Covers the back of a prosthetic hand. Datum: wrist axis, z from the table, y to the back.

- Wrist: a 55 mm disc from z = 93.3 to 103, with M2 threads at 30° and 150°, z = 99. A release button, 12 x 6.6 mm, stands out at z = 97.6.
- Knuckles: x = -27.5, -10, 7.6 and 25, at y = 4.5 and z = 186.5 to 192.5. Fingers fold freely. A return spring, 3.7 mm across, runs down beside each, 6 mm from the finger's middle toward -x.
- Circuit board: outer face at y = 16.9, on M2 standoffs at x = -16.5 and 14.1, z = 127. Five chokes, 6 mm square and 4.5 mm high, stand on it: at x = -17.4 and 15, z = 136.5; at x = -8.8 and 6.4, z = 128.4; and at x = 14.6, z = 160.5.
- Lit push button: x = -1.2, z = 149; 23 mm across with a 25.5 x 1 mm flange. It travels 1.2 mm and is kept by a 26 mm bore circlip, 1.2 mm thick.
- Palm shell: meets this one along both flanks; its lip reaches inside from z = 116 to 152.
- A 100 N knock. Removed for every repair inside the hand.
- 100 a year.

The shell is a free-form skin with seats on its inside, wanted 100 times a year. Printing it in PA12 powder avoids a mould with slides.

The wall is 2 mm, down to about 1 mm over the outer chokes. Four screws hold it: two in the wrist disc, and two through tapered bosses that stand on the board and clamp it to its standoffs. A knock there goes through the standoffs. A 2 mm rib stiffens each narrow web between two fingers; the room for the return spring pares it to about 1.3 mm in places.

At the index finger the same room, if cut square, would leave only about 0.1 mm of the shell's side at y = 14.5, z = 190, which would print as a hole. The spring is round and stays clear of that corner, so the room stops 1 mm under the skin. About 1 mm of wall remains beside the spring, and the outside keeps its shape.

The push button enters from inside. Its opening is 23.5 mm, too small for the flange, and behind it a 26 mm bore carries a groove 27.2 mm across and 1.4 mm wide. The circlip snaps in there and ends the travel at 1.2 mm. Button and shell thus come off together.

The release button's opening leaves 0.3 mm at its sides and top. The edge toward the palm shell stops 0.15 mm short of the seam, so the two never fight.

The part in CadQuery (millimetres):

```python
"""Back shell."""

import math
import cadquery as cq

CLEAR = {2: 2.4, 2.5: 2.9, 3: 3.4, 4: 4.5}
SUNK_HEAD = {2: 4.5, 2.5: 5.6, 3: 6.7}  # ISO 10642
TUBE_R = 30
TUBE_H = 78
PLATFORM_R = 27.5
PLATFORM_FOOT = 93.3
PLATFORM_TOP = 103
LOCK_Z = 97.6
LOCK_HEAD = (12, 6.6)
CUFF_SCREWS, CUFF_SCREW_Z, CUFF_SEAT_R = (-90, 30, 150), 99, 29.3
DRIVE_HALF = 7
RETURN_X = -6
PALM_X, KNUCKLE_Y, FINGER_PITCH = -1.2, 4.5, 17.5
FINGERS = {"index": (191.5, -3), "middle": (192.5, -1), "ring": (189.5, 1), "little": (186.5, 3)}  # knuckle height, fan angle
BOSS_R = 4.9
HOUSING_BASE = -7
HOUSING_SHOULDER = -9.6
TONGUE_W = 8
SIDE_SEAM_DEPTH = 0.4
HOOD = [(-6.9, 9.2), (-5, 11.5), (0, 12.7), (5, 11.5), (6.9, 9.2)]
THUMB_AT = (-16.3, -20.5, 135.3)
THUMB_LEAN = 6
RECESS_HALF = 19.5
PLATE_FACE = 5
PLATE_BACK = 8
PLATE_EDGE = 13.5
SCOOP = [(-RECESS_HALF, 17.5), (-10, 21), (2, 24), (11, 25), (RECESS_HALF, 20.5)]  # z, and x where the scoop leaves the palm
WALL, SEAM_GAP = 2, 0.3
PALM_ROWS = [*[(z, -TUBE_R, TUBE_R, -TUBE_R, TUBE_R, 2, 0) for z in (TUBE_H, PLATFORM_FOOT)], (98, -29.9, 29.8, -29.9, 29.7, 2, 0), (104, -29.9, 29.2, -29.6, 28.6, 2.05, 0),
             (110, -31.6, 31.2, -30.6, 26.8, (2.3, 2.4), 0.5), (118, -34, 34, -31.2, 25.2, (2.6, 2.7), 1), (134, -36.4, 35.5, -31, 24.4, (3.1, 2.7), 2),
             (153, -37.6, 36, -28, 25, (3.6, 2.7), 2), (163, -38, 35.8, -23.8, 25.4, (3.8, 2.9), 2), (173, -38.2, 35.3, -19, 25.4, (4, 3), 2),
             (184, -37.6, 34.6, -10.5, 23.4, (4.2, 3.4), 2), (197, -36.6, 33.8, -4, 19.2, (4.4, 3.6), 2)]
DECK = [(0, 0, BOSS_R + 0.5), (12.5, 1.7), (35, 1.7), (35, 30), (-45, 30), (-45, -14), (-17.5, -12.2)]  # the room that a finger sweeps
SEAM = [(-2, 85), (-2, 105), (3, 134), (6, 158, 6), (-1, 163, 3), (-1, 205)]  # y, z and corner radius; the seam runs on through the cuff
CREASE_Z = 105
HOLLOW, HOLLOW_R = [(-30, -27, 186.5), (22, -46, 148)], 16  # axis of the hollow that crosses the palm from the index finger's root
LIGHT_Z = 149
LIGHT_D = 23
LIGHT_SEAT = 23.4
LIGHT_TRAVEL = 1.2
LIGHT_FLANGE = 1
LIGHT_BORE, LIGHT_GROOVE, LIGHT_CLIP_T, LIGHT_LIP, LIGHT_COLLAR, LIGHT_GAPS = 26, 27.2, 1.2, 1.2, 29.2, (11, 16)  # DIN 472 26 x 1.2; the gaps in the lip clear chip and sockets
CHASSIS_BACK = -1.7
STANDOFF_L = 17
BOARD_T = 1.6
BOARD_HOLES = [(-15.3, -22), (15.3, -22), (0, -19)]
CHOKES, CHOKE_W, CHOKE_H, CHOKE_ROOM = {"index": (16.2, -12.5), "middle": (7.6, -20.6), "ring": (-7.6, -20.6), "little": (-16.2, -12.5), "thumb": (-15.8, 11.5)}, 6, 4.5, 0.6


def polar(radius, angle):
    return radius * math.cos(math.radians(angle)), radius * math.sin(math.radians(angle))


def radial(angle, radius, z):
    """A place whose z axis points out from the wrist's axis; its y axis points up."""
    return cq.Location(cq.Plane((*polar(radius, angle), z), (*polar(1, angle + 90), 0), (*polar(1, angle), 0)))


def block(x0, y0, z0, x1, y1, z1):
    """A box between two opposite corners."""
    return cq.Workplane("XY", origin=(x0, y0, z0)).box(x1 - x0, y1 - y0, z1 - z0, centered=False)


def hole(place, d, depth, mouth=0.0):
    """A tool for a hole down the place's -z, with a 90 degree mouth of that diameter."""
    rim = max(mouth, d) / 2
    profile = [(0, -depth), (d / 2, -depth), *([(d / 2, d / 2 - rim), (rim, 0)] if mouth else []), (rim, 0.01), (0, 0.01)]
    return cq.Workplane("XZ").polyline(profile).close().revolve(360, (0, 0, 0), (0, 1, 0)).val().moved(place)


def section(z, x0, x1, y0, y1, n, mid):
    """The outline of a row: two halves of superellipses that meet on the widest line."""
    x, half, edges = (x0 + x1) / 2, (x1 - x0) / 2, []
    turns = [k * math.pi / 400 for k in range(401)]
    for high, power in zip((y1 - mid, y0 - mid), n):
        fine = [cq.Vector(x + half * math.copysign(abs(math.cos(t)) ** (2 / power), math.cos(t)), mid + high * math.sin(t) ** (2 / power) * (0 < k < 400), z) for k, t in enumerate(turns[:-1] + [math.pi])]
        run = [0]
        for a, b in zip(fine, fine[1:]):
            run.append(run[-1] + (b - a).Length)
        points, i = [fine[0]], 0
        for k in range(1, 12):
            s = run[-1] * k / 12
            while run[i + 1] <= s:
                i += 1
            points.append(fine[i] + (fine[i + 1] - fine[i]) * ((s - run[i]) / (run[i + 1] - run[i])))
        points.append(fine[-1])
        ways = [cq.Vector(0, math.copysign(run[-1] / 12, way * high), 0) for way in (1, -1)]
        edges.append(cq.Edge.makeSpline(points, tangents=ways, parameters=[float(k) for k in range(13)], scale=False))
    return cq.Wire.assembleEdges(edges)


def body(rows, wall=0.0, count=24):
    """A smooth solid along z through rows, which it never overshoots; with a wall, the room inside it, open at both ends."""
    flat = [[*r[:5], *(r[5] if isinstance(r[5], tuple) else (r[5], r[5])), r[6]] for r in rows]
    if wall:
        near = [(rows[max(k - 1, 0)], rows[min(k + 1, len(rows) - 1)]) for k in range(len(rows))]
        for row, (a, b) in zip(flat, near):
            for i in range(1, 5):
                row[i] += wall * math.hypot(1, (b[i] - a[i]) / (b[0] - a[0])) * (1 if i % 2 else -1)
        flat[0][0], flat[-1][0] = flat[0][0] - 1, flat[-1][0] + 1
    steps = [math.hypot(b[0] - a[0], max(abs(v - u) for u, v in zip(a[1:5], b[1:5]))) for a, b in zip(flat, flat[1:])]
    rates = [[(v - u) / h for u, v in zip(a, b)] for a, b, h in zip(flat, flat[1:], steps)]
    slopes = [rates[0], *([2 * p * q / (p + q) if p * q > 0 else 0 for p, q in zip(a, b)] for a, b in zip(rates, rates[1:])), rates[-1]]
    wires = []
    for i in range(count):
        s, k = i * sum(steps) / (count - 1), 0
        while k < len(steps) - 1 and s > steps[k]:
            s, k = s - steps[k], k + 1
        t, h = s / steps[k], steps[k]
        r = [(1 + 2 * t) * (1 - t) ** 2 * a + t * (1 - t) ** 2 * h * p + t * t * (3 - 2 * t) * b + t * t * (t - 1) * h * q for a, b, p, q in zip(flat[k], flat[k + 1], slopes[k], slopes[k + 1])]
        wires.append(section(*r[:5], r[5:7], r[7]))
    return cq.Workplane(obj=cq.Solid.makeLoft(wires))


KNUCKLE = {name: cq.Location((PALM_X + (k - 1.5) * FINGER_PITCH, KNUCKLE_Y, z)) * cq.Location((0, 0, 0), (0, 1, 0), fan) for k, (name, (z, fan)) in enumerate(FINGERS.items())}
THUMB = cq.Location(THUMB_AT) * cq.Location((0, 0, 0), (0, 1, 0), THUMB_LEAN)
BOARD = cq.Location(cq.Plane((PALM_X, CHASSIS_BACK + STANDOFF_L, LIGHT_Z), (-1, 0, 0), (0, 1, 0)))
RETURN_SPRING = dict(wire=0.5, outer=3.7, active_coils=56, free_length=34)


def hood(more=0.0):
    """The round back of the knuckle, about x; with more, the room that it turns in."""
    points = [(x + math.copysign(more, x) * (x != 0), y + more) for x, y in HOOD]
    return (
        cq.Workplane("XY")
        .moveTo(points[0][0], 0)
        .lineTo(*points[0])
        .spline(points[1:], includeCurrent=True)
        .lineTo(points[-1][0], 0)
        .close()
        .revolve(360, (0, 0, 0), (1, 0, 0))
        .rotate((0, 0, 0), (1, 0, 0), 180)
    )


def recess(more=0.0):
    """The thumb's room in the palm; with more, that room and the wall round it."""
    half, edge, floor = RECESS_HALF + more, PLATE_EDGE + 0.5 + more, PLATE_BACK + 0.1 + more
    rows = []
    for z, x in SCOOP:
        z += math.copysign(more, z) * (abs(z) == RECESS_HALF)
        corners = [(edge - 3, -18), (edge + 1.65 * (x + more - edge), -18), (edge, PLATE_FACE + more / 3), (edge - 3, PLATE_FACE + more / 3)]
        rows.append(cq.Wire.makePolygon([cq.Vector(u, v, z) for u, v in corners], close=True))
    side = (
        cq.Workplane("YZ", origin=(-5.5, 0, 0))
        .polyline([(-18, -half), (5.4 + more, -half), (11.4 + more, half), (-18, half)])
        .close()
        .extrude(-30)
    )
    room = (
        cq.Workplane(obj=cq.Solid.makeLoft(rows))
        .union(block(-5.5 - more, -18, -half, edge + 0.05, floor, half))
        .union(side)
    )
    return cq.Workplane(obj=room.val().moved(THUMB))


def finger_rooms(drop=0.0):
    """What the four fingers sweep above the palm; with a drop, that room and the wall under it."""
    (_, _, radius), *corners = DECK
    # the outline's straight lines touch the disc at these angles
    start, end = [math.degrees(math.atan2(y, x) + side * math.acos(radius / math.hypot(x, y))) for (x, y), side in ((corners[-1], 1), (corners[0], -1))]
    rooms = []
    for (name, place), reach in zip(KNUCKLE.items(), (20, 9.3, 9.3, 9.3)):
        room = (
            cq.Workplane("YZ", origin=(-reach - drop / 2, 0, 0))
            .moveTo(*polar(radius, start))
            .threePointArc(polar(radius, (start + end) / 2), polar(radius, end))
            .polyline(corners, includeCurrent=True)
            .close()
            .extrude(reach + drop + (20 if name == "little" else 9.3))
        )
        rooms.append(room.val().moved(place * cq.Location((0, 0, -drop))))
    return cq.Workplane("XY").newObject(rooms)


def palm_hollow(more=0.0):
    start, end = [cq.Vector(*p) for p in HOLLOW]
    axis = end - start
    return cq.Workplane(cq.Plane(start, axis.cross(cq.Vector(0, 0, 1)), axis)).circle(HOLLOW_R + more).extrude(axis.Length)


def palm_form():
    """Both shells as one hollow body."""
    seat_top = PLATFORM_TOP + 0.2
    room = (
        body(PALM_ROWS, WALL)
        .intersect(block(-60, -60, seat_top, 60, 60, 210))
        .cut(finger_rooms(WALL))
        .cut(recess(WALL - 0.3))
        .cut(palm_hollow(WALL))
    )
    form = (
        body(PALM_ROWS)
        .intersect(block(-60, -60, PLATFORM_FOOT, 60, 60, 210))
        .cut(finger_rooms())
        .cut(recess())
        .cut(palm_hollow())
        .cut(room)
        .cut(cq.Workplane("XY", origin=(0, 0, seat_top)).circle(PLATFORM_R + 0.1).extrude(-12))  # seat on the wrist platform
    )
    tongue, drive = TONGUE_W / 2 + 0.4, DRIVE_HALF + 0.3
    knuckle_rooms = [
        hood(0.5).intersect(block(-20, -1.5, -20, 20, 20, 20)),
        block(-tongue, HOUSING_BASE - 0.4, -14, tongue, 5, 0),
        block(-drive, HOUSING_BASE - 0.4, -14, drive, 5, HOUSING_SHOULDER + 0.2),
    ]
    for place in KNUCKLE.values():
        for tool in knuckle_rooms:
            form = form.cut(cq.Workplane(obj=tool.val().moved(place)))
    for angle in CUFF_SCREWS:
        form = form.cut(cq.Workplane(obj=hole(radial(angle, CUFF_SEAT_R + 1, CUFF_SCREW_Z), CLEAR[2], 4, SUNK_HEAD[2] + 2)))
    return form


def behind_seam(shift):
    corners = [(45, SEAM[0][1]), (45, SEAM[-1][1]), *[(p[0] + shift, p[1]) for p in SEAM[::-1]]]
    half = cq.Workplane("YZ", origin=(-50, 0, 0)).polyline(corners).close().extrude(100)
    for y, z, *radius in SEAM:
        if radius:
            half = half.edges("|X").edges(cq.selectors.NearestToPointSelector((0, y + shift, z))).fillet(radius[0])
    return half


def light_disc(at, d, height):
    """A cylinder on the light button's axis; it starts at that height over the button's seat and runs outwards."""
    return cq.Workplane("XZ", origin=(PALM_X, LIGHT_SEAT + at, LIGHT_Z)).circle(d / 2).extrude(-height)


BACK_SCREW_SEAT, LIGHT_CLIP = 21.2, -LIGHT_FLANGE - LIGHT_TRAVEL - LIGHT_CLIP_T
WEB_RIB, WEB_RIB_T = [(-6, -13), (22, -8), (22, 5), (-6, 5)], 2  # under each web between two fingers

bosses = [BOARD * cq.Location((x, y, BOARD_T)) for x, y in BOARD_HOLES[:2]]
half_wall = body(PALM_ROWS, WALL / 2)

# seat of the light button, bosses on the board, and ribs
inside = light_disc(LIGHT_CLIP - LIGHT_LIP, LIGHT_COLLAR, 10)
for boss in bosses:
    inside = inside.union(cq.Workplane(obj=cq.Solid.makeCone(2.6, 4.6, 10).moved(boss)))
knuckles = list(FINGERS.values())
for k, (a, b) in enumerate(zip(knuckles, knuckles[1:]), -1):
    web = cq.Location((PALM_X + k * FINGER_PITCH, KNUCKLE_Y, (a[0] + b[0]) / 2)) * cq.Location((0, 0, 0), (0, 1, 0), (a[1] + b[1]) / 2)
    rib = cq.Workplane("YZ", origin=(-WEB_RIB_T / 2, 0, 0)).polyline(WEB_RIB).close().extrude(WEB_RIB_T)
    inside = inside.union(cq.Workplane(obj=rib.val().moved(web)))
inside = inside.cut(finger_rooms(WALL / 2)).intersect(half_wall)
shell = palm_form().union(inside)

# past the return springs and their pins
way = block(RETURN_X - RETURN_SPRING["outer"] / 2 - 0.4, -6, -16, 0, 10, -1)
for place in KNUCKLE.values():
    shell = shell.cut(half_wall.intersect(cq.Workplane(obj=way.val().moved(place))))  # half the wall stays at the index finger's side

shell = (
    shell.intersect(behind_seam(SEAM_GAP / 2))
    .cut(light_disc(-1, LIGHT_D + 0.5, 9))
    .cut(light_disc(-6, LIGHT_BORE, 6))
    .cut(light_disc(LIGHT_CLIP, LIGHT_GROOVE, LIGHT_CLIP_T + 0.2))
)
gap_top = LIGHT_SEAT + LIGHT_CLIP + 1
for x, z in ((LIGHT_GAPS[0] / 2, LIGHT_COLLAR / 2 + 0.5), (LIGHT_COLLAR / 2 + 0.5, LIGHT_GAPS[1] / 2)):
    shell = shell.cut(block(PALM_X - x, gap_top - 3, LIGHT_Z - z, PALM_X + x, gap_top, LIGHT_Z + z))

# room over the chokes
half = CHOKE_W / 2 + CHOKE_ROOM
choke = block(-half, -half, 0, half, half, CHOKE_H + CHOKE_ROOM).edges("|Z").fillet(1.5)
for x, y in CHOKES.values():
    shell = shell.cut(cq.Workplane(obj=choke.val().moved(BOARD * cq.Location((x, y, BOARD_T)))))

# the crease runs on faintly round the back
crease = block(-40, -5, CREASE_Z - 0.3, 40, 40, CREASE_Z + 0.3).cut(body(PALM_ROWS, SIDE_SEAM_DEPTH))
shell = shell.cut(crease)

for boss in bosses:
    top = boss * cq.Location((0, 0, 12))
    shell = shell.cut(cq.Workplane(obj=hole(top, CLEAR[2], 13)))
    shell = shell.cut(cq.Workplane(obj=hole(top, 4.4, top.toTuple()[0][1] - BACK_SCREW_SEAT)))

wide, high = LOCK_HEAD
lock = block(-wide / 2 - 0.3, 24, LOCK_Z - 8, wide / 2 + 0.3, 34, LOCK_Z + high / 2 + 0.3).edges("|Y and >Z").fillet(2.3)
shell = shell.cut(lock)

result = shell
```
